Design the front end of an electric cylinder's tube, where a 75 mm push rod comes out. All positions are from the tube's front face. The tube is 105 mm outside, with an M95x1.5 thread 26 mm deep and a plain 90 mm bore from 30 mm in. The head carries a bush of 82 mm outside diameter and 64 mm length, and a scraper of 85 x 7 mm whose lip stands 3 mm further out. An 88 mm rubber stop is bonded to its inner end, which must lie 60 mm inside the tube; in an overrun the motor can press on it with 34.7 kN. When the rod runs back onto its rear stop, a rubber ring 10 mm thick, its end fitting is 29 mm from the tube face, and it comes nearer as the ring is squeezed. Oil and dust are about, and 600 are needed each year.

The head must hold the rod in line with the tube, so a thread alone won't do. A plain pilot of 89.9 mm, 34 mm long, runs in the tube's 90 mm bore and centres it; the M95 thread behind the shoulder clamps it and takes the force of an overrun. All of it is turned from S355 about one axis.

The bush seat opens at the inner end and stops at a 7 mm wall, with the scraper's seat on the wall's other side. The wall's 77 mm bore clears the rod.

An overrun presses on the thinnest part, the pilot around the bush: 34,700 / 1,067 mm² = 33 MPa. Outside the tube the head is 18 mm long, which with the scraper's 3 mm lip takes 21 of the 29 mm available and leaves 8 mm for the squeeze of the rear stop. A 6 mm hole in the rim takes a hook spanner.

The part in CadQuery (millimetres):

```python
"""Guide head. z runs outward from its inner end; the tube's front face is at z = 60."""

import cadquery as cq

EDGE, LEAD_IN = 0.5, 1
FINE, RELIEF = 1.5, 4  # pitch of the large fine threads, and the width of their reliefs
UNDER = 2.4
STROKE = 400
OVERSTROKE = 5
TRUNNION_Z = 194.5
FRONT_Z = TRUNNION_Z + 187.5 + STROKE
BORE = 90  # of the tube
BEARING_W = 23
BEARINGS = 4
STACK_Z = 30
WEB_T = 10
STACK_END = STACK_Z + BEARINGS * BEARING_W
SPANNER_D = 6
SPANNER_DEPTH = 6
TUBE_D, HEAD_SHOWN = 105, 18
HEAD_THREAD, HEAD_THREAD_L = 95, 26
BUSH_OD, BUSH_L = 82, 64
HEAD_PLAY = 0.1
SCRAPER_OD = 85
SCRAPER_W = 7
BUMPER_T = 10
NUT_L = 142
NUT_Z = STACK_END + WEB_T + BUMPER_T + OVERSTROKE
HEAD_Z = NUT_Z + NUT_L + STROKE + OVERSTROKE + BUMPER_T
HEAD_L = FRONT_Z - HEAD_Z
PUSH_D = 75


def outline(profile):
    """The corners (radius, z) of a turned profile.
    It is given anticlockwise as (diameter, z), with a third size for a chamfer."""
    points, out = [cq.Vector(p[0] / 2, p[1]) for p in profile], []
    for k, (p, given) in enumerate(zip(points, profile)):
        if len(given) == 2:
            out.append((p.x, p.y))
            continue
        for neighbour in (points[k - 1], points[(k + 1) % len(points)]):
            corner = p + (neighbour - p).normalized() * given[2]
            out.append((corner.x, corner.y))
    return out


HEAD_IN = HEAD_L - HEAD_SHOWN
GUIDE_HEAD = [
    (BUSH_OD, 0, EDGE), (BORE - HEAD_PLAY, 0, LEAD_IN), (BORE - HEAD_PLAY, HEAD_IN - HEAD_THREAD_L), (HEAD_THREAD, HEAD_IN - HEAD_THREAD_L, FINE), (HEAD_THREAD, HEAD_IN - RELIEF),
    (HEAD_THREAD - UNDER, HEAD_IN - RELIEF), (HEAD_THREAD - UNDER, HEAD_IN), (TUBE_D, HEAD_IN, 0.3), (TUBE_D, HEAD_L, LEAD_IN), (SCRAPER_OD, HEAD_L, EDGE),
    (SCRAPER_OD, HEAD_L - SCRAPER_W), (PUSH_D + 2, HEAD_L - SCRAPER_W, EDGE), (PUSH_D + 2, BUSH_L, EDGE), (BUSH_OD, BUSH_L)]

head = cq.Workplane("XZ").polyline(outline(GUIDE_HEAD)).close().revolve(360, (0, 0), (0, 1))

# for a hook spanner
spanner_hole = (
    cq.Workplane("YZ", origin=(-TUBE_D / 2, 0, HEAD_IN + HEAD_SHOWN / 2))
    .circle(SPANNER_D / 2)
    .extrude(SPANNER_DEPTH)
)

result = head.cut(spanner_hole)
```
